Thermoelectric modules cool a reactor stage to -5 °C, and dew must not form on them. Something has to fill the gap round the modules between the cold stage and the warm heat sink.

Positions are from the stage's centre:

1. Two modules, each 40 x 40 x 4 mm, lie side by side along x and cover 80 x 40 mm.
2. The stage above is 108 x 76 mm, and the sink below is 120 x 104 mm. The modules keep them 4 mm apart.
3. Four M3 screws at (±20, ±32) pull the stage down. The modules must take the clamping force.
4. The modules' leads leave towards -x, within 5 mm of the centre line.
5. A thermostat on the sink begins at y = 42.5. The heads of the sink's two M3 screws, 5.5 mm across and 3 mm high, stand on it at (±52, 0).
6. The filling must pass little heat and stay tight when the stage is heated and cooled.

One per system, 25 a year.

Closed-cell foam insulates and keeps moist air out, and it is soft enough to leave the clamping force to the modules. The sheet is 6 mm thick. The stage squeezes it to 4 mm, by a third, so it stays pressed against both faces as they move with temperature.

The outline is 100 x 80 mm. That is 2 mm more than the stage at front and back, so the stage's long edges rest on foam except for the last 4 mm at each end, and 2.5 mm short of the thermostat. The opening of 80.4 x 40.4 mm leaves 0.2 mm round the modules, which keeps the air pocket small. The foam wall is then 9.8 mm at the ends and 19.8 mm along the sides. Beside the lane for the right module's leads, it is 5 mm at the left end and 15 mm at the front.

Four 5 mm holes pass the screws without touching them. A slot 10 mm wide leads from the opening to the left edge for the leads. The piece is flat with square edges, so a laser cuts it complete without a die.

The slot alone serves only the left module. With both modules fitted the same way round, the right module's leads run into the left module, and the 0.2 mm gap gives them no way round it. A second slot, to the right edge, would part the foam in two. The right module is therefore fitted a quarter turn round, so that its leads come out at its front. A lane in the foam, which reaches 5 mm out from the modules, takes them along the front and round the left module's corner into the slot. The lane stays 4.5 mm clear of the screw holes.

Slot and lane are filled with silicone when the leads lie in them, since an open way would let damp air in. It is a two-part silicone, which also sets where no air reaches it. It is laid a little higher than the modules and clear of their faces, and the stage presses it flat while it is soft. Silicone passes about five times as much heat as foam, so the lane is only as wide as the leads' bends need.

A straight right end would overlap the head of a sink screw by 0.75 mm. A round notch, 7 mm across, leaves 0.75 mm free round that head, and 8.3 mm of foam between notch and opening. At the left end, the slot clears the other head.

The part in OpenSCAD (millimetres):

```openscad
// Chip blanket.

$fn = 96;

SINK_W = 120;
SINK_SCREW_X = 52;
TEC_W = 40;
BLANKET_T = 6;
LEAD_LANE = 5;  // how far the lane for the right module's leads reaches out from the modules
CLAMP_X = 20;
CLAMP_Y = 32;
CHIP_PLATE = [108, 76, 10];
BOTH = [-1, 1];

function corners(x, y) = [for (i = BOTH, j = BOTH) [i * x, j * y]];

// The outline of a pad or pocket, with corners of radius r.
module block(x0, x1, y0, y1, r = 0) {
    offset(r = r)
        translate([x0 + r, y0 + r])
            square([x1 - x0 - 2 * r, y1 - y0 - 2 * r]);
}

module pad(w, d, r = 0) {
    block(-w / 2, w / 2, -d / 2, d / 2, r);
}

module holes(d, points) {
    for (p = points)
        translate(p)
            circle(d = d);
}

// Closed-cell foam that keeps dew off the modules; the stage squeezes it by a third.
module tec_blanket(count, screws) {
    linear_extrude(BLANKET_T)
        difference() {
            pad(CHIP_PLATE[0] - 8, CHIP_PLATE[1] + 4, 4);
            pad(count * TEC_W + 0.4, TEC_W + 0.4);
            block(-SINK_W, 0, -5, 5);  // way for the leads; its filling of silicone is left out
            if (count > 1)  // the right module's leads run round the front of the left one, and into that way
                block(-count * TEC_W / 2 - LEAD_LANE, TEC_W / 2 + 5, -TEC_W / 2 - LEAD_LANE, 0);
            holes(7, [[SINK_SCREW_X, 0]]);  // a notch that clears the head of the sink's screw
            holes(5, screws);
        }
}

tec_blanket(2, corners(CLAMP_X, CLAMP_Y));
```
